The piston joins a ball nut to a hollow rod and slides in a 42 mm bore. We make 1,000 a year.

Datum is its front face, which meets a buffer of 29 mm bore; its rear face is at 63 mm.
- Rod: flange face at -5 mm, then a 21.96 mm pilot 3 mm long, and M22 x 1 ending at 15 mm.
- Ball nut: shoulder at 30 mm, M26 x 1.5 nose 12 mm long ahead of it, body 32.5 mm across behind it to 63 mm. It tightens at any angle. Its grease hole is at 38 mm, as is, at mid-stroke, the grease port in the bore's side wall.
- An M4 set screw secures the nut but must miss its four plastic inserts.
- Guide band: 1.5 mm thick, 30 mm wide, with a 5 mm slit, as far back as possible. Opposite the slit it has two 4 mm grease holes, 7 mm from each end, so that it fits either way round.
- Two press-in keys, 7.94 x 26 x 6 mm, top and bottom, tops 23.2 mm from the axis.
- Two 5 x 3 mm magnets, one at each side.

Loads: 6,020 N both ways, 120 N per key.

It is mostly a body of revolution and it moves, so I turn it from 6061-T6 bar, mill the key pockets and drill the side holes in a jig.

The outside is 41 mm, leaving the band to touch the bore. The band's groove starts 31 mm back and lies round the nut. A 27 mm hub carries the rod's flange and passes through the buffer. Both threads run out into a 26.4 mm recess between them, which a 3 mm breather connects to the outside.

A 3 mm passage leads grease into a ring groove, 4 mm wide, round the nut. The groove feeds the nut's hole at whatever angle it stops. For the same reason there are two M4 holes, at 49 and 55 mm: the fitter uses one that shows steel. Both lie in the band's slit.

The key pockets are 0.06 mm narrower than the keys. In a push, the nut's shoulder bears on about 250 mm², or 24 MPa.

The part in CadQuery (millimetres):

```python
"""Piston."""

import cadquery as cq
from math import radians, tan

STROKE = 100
OVERTRAVEL = 4  # from each end of the stroke to its buffer; stopping from 0.35 m/s at 20 m/s2 takes 3.1
FRONT_CAP_L = 30
PROFILE_L = 183
LEAD_IN = 0.5
BORE_D = 42
KEYWAY_W = 8
NIPPLE_AT = 128
SPIGOT_L = 4
BUFFER_L = 4
BUFFER_SINK = 2
STUB_THREAD_D = 22
PISTON_D, HUB_D, HUB_L, HUB_EDGE = 41, 27, 5, 0.4
NOSE_ROOM_D, NOSE_ROOM_L = 26.4, 3  # both threads run out into it
GREASE_GROOVE_D, GREASE_GROOVE_W, PASSAGE_D = 34.5, 4, 3
BAND_D = BORE_D - 0.05
BAND_T = 1.5
BAND_W = 30
BAND_LAND = 2
BAND_PLAY = 0.2
KEY_W = KEYWAY_W - 0.06
KEY_L = 26
KEY_FLOOR = 17.2
KEY_AT = 15.5
KEY_POCKET_W, KEY_POCKET_L, KEY_POCKET_DEPTH = KEY_W - 0.06, KEY_L + 0.1, 2.6  # a press fit, up to where the lead-in begins
MAGNET_AT = 8
MAGNET_FLOOR = 17
MAGNET_POCKET_D = 5.1
KEY_ANGLES, MAGNET_ANGLES = (90, 270), (0, 180)
M4 = 4
SET_SCREW_HOLES_AT = (55, 49)  # the ball nut tightens at any angle, and one of the two always misses its return inserts
NUT_D = 32.5
NUT_BODY_L = 33
NOSE_D = 26
NOSE_L = 12
BUFFER_REACH = SPIGOT_L - BUFFER_SINK + BUFFER_L
TRAVEL = STROKE + 2 * OVERTRAVEL
PISTON_L = PROFILE_L - 2 * BUFFER_REACH - TRAVEL
NUT_SEAT_AT = PISTON_L - NUT_BODY_L
NOSE_ROOM_AT = NUT_SEAT_AT - NOSE_L - NOSE_ROOM_L
GREASE_AT = NIPPLE_AT - (FRONT_CAP_L + BUFFER_REACH + TRAVEL / 2)
BAND_AT = PISTON_L - BAND_LAND - BAND_W
BREATHER_AT = NOSE_ROOM_AT + NOSE_ROOM_L / 2


def half_section(*corners):
    """Half of a round piece's section from (diameter, z) corners."""
    return cq.Workplane("XZ").polyline([(d / 2, z) for d, z in corners]).close()


nose, band_floor = NOSE_ROOM_AT + NOSE_ROOM_L, BAND_D - 2 * BAND_T
band_from, band_to = BAND_AT - BAND_PLAY / 2, BAND_AT + BAND_W + BAND_PLAY / 2
groove_from, groove_to = GREASE_AT - GREASE_GROOVE_W / 2, GREASE_AT + GREASE_GROOVE_W / 2
piston = half_section(
    (STUB_THREAD_D, -HUB_L + HUB_EDGE), (STUB_THREAD_D + 2 * HUB_EDGE, -HUB_L),
    (HUB_D - 2 * LEAD_IN, -HUB_L), (HUB_D, -HUB_L + LEAD_IN), (HUB_D, 0),
    (PISTON_D - 2 * LEAD_IN, 0), (PISTON_D, LEAD_IN),
    (PISTON_D, band_from), (band_floor, band_from), (band_floor, band_to), (PISTON_D, band_to),
    (PISTON_D, PISTON_L - LEAD_IN), (PISTON_D - 2 * LEAD_IN, PISTON_L),
    (NUT_D + 2 * LEAD_IN, PISTON_L), (NUT_D, PISTON_L - LEAD_IN),
    (NUT_D, groove_to), (GREASE_GROOVE_D, groove_to), (GREASE_GROOVE_D, groove_from), (NUT_D, groove_from),
    (NUT_D, NUT_SEAT_AT), (NOSE_D, NUT_SEAT_AT), (NOSE_D, nose), (NOSE_ROOM_D, nose),
    (NOSE_ROOM_D, NOSE_ROOM_AT), (STUB_THREAD_D, NOSE_ROOM_AT),
).revolve(360, (0, 0), (0, 1))

# key pockets, top and bottom, and their lead-ins
key_pocket = (
    cq.Workplane("YZ", origin=(KEY_FLOOR, 0, KEY_AT))
    .slot2D(KEY_POCKET_L, KEY_POCKET_W, 90)
    .extrude(KEY_POCKET_DEPTH)
)
key_lead_in = (
    cq.Workplane("YZ", origin=(KEY_FLOOR + KEY_POCKET_DEPTH, 0, KEY_AT))
    .slot2D(KEY_POCKET_L, KEY_POCKET_W, 90)
    .extrude(2 * LEAD_IN, taper=-45)
)
for angle in KEY_ANGLES:
    piston = piston.cut(key_pocket.rotate((0, 0, 0), (0, 0, 1), angle))
    piston = piston.cut(key_lead_in.rotate((0, 0, 0), (0, 0, 1), angle))

# a magnet under each side that takes switches; a 118 degree drill leaves a cone under the floor
magnet_r = MAGNET_POCKET_D / 2
magnet_pocket = (
    cq.Workplane("XZ", origin=(0, 0, MAGNET_AT))
    .polyline([
        (MAGNET_FLOOR - magnet_r * tan(radians(31)), 0),
        (MAGNET_FLOOR, magnet_r),
        (PISTON_D / 2 - LEAD_IN, magnet_r),
        (PISTON_D / 2 + LEAD_IN, magnet_r + 2 * LEAD_IN),
        (PISTON_D / 2 + LEAD_IN, 0),
    ])
    .close()
    .revolve(360, (0, 0), (1, 0))
)
for angle in MAGNET_ANGLES:
    piston = piston.cut(magnet_pocket.rotate((0, 0, 0), (0, 0, 1), angle))

# grease passage, breather for the rod's inside, two holes for the one set screw
grease_passage = cq.Workplane("YZ").center(0, GREASE_AT).circle(PASSAGE_D / 2).extrude(-PISTON_D)
breather = cq.Workplane("YZ").center(0, BREATHER_AT).circle(PASSAGE_D / 2).extrude(PISTON_D)
set_screw_holes = (
    cq.Workplane("YZ")
    .pushPoints([(0, z) for z in SET_SCREW_HOLES_AT])
    .circle(M4 / 2)
    .extrude(PISTON_D)
)
piston = piston.cut(grease_passage).cut(breather).cut(set_screw_holes)

result = piston
```
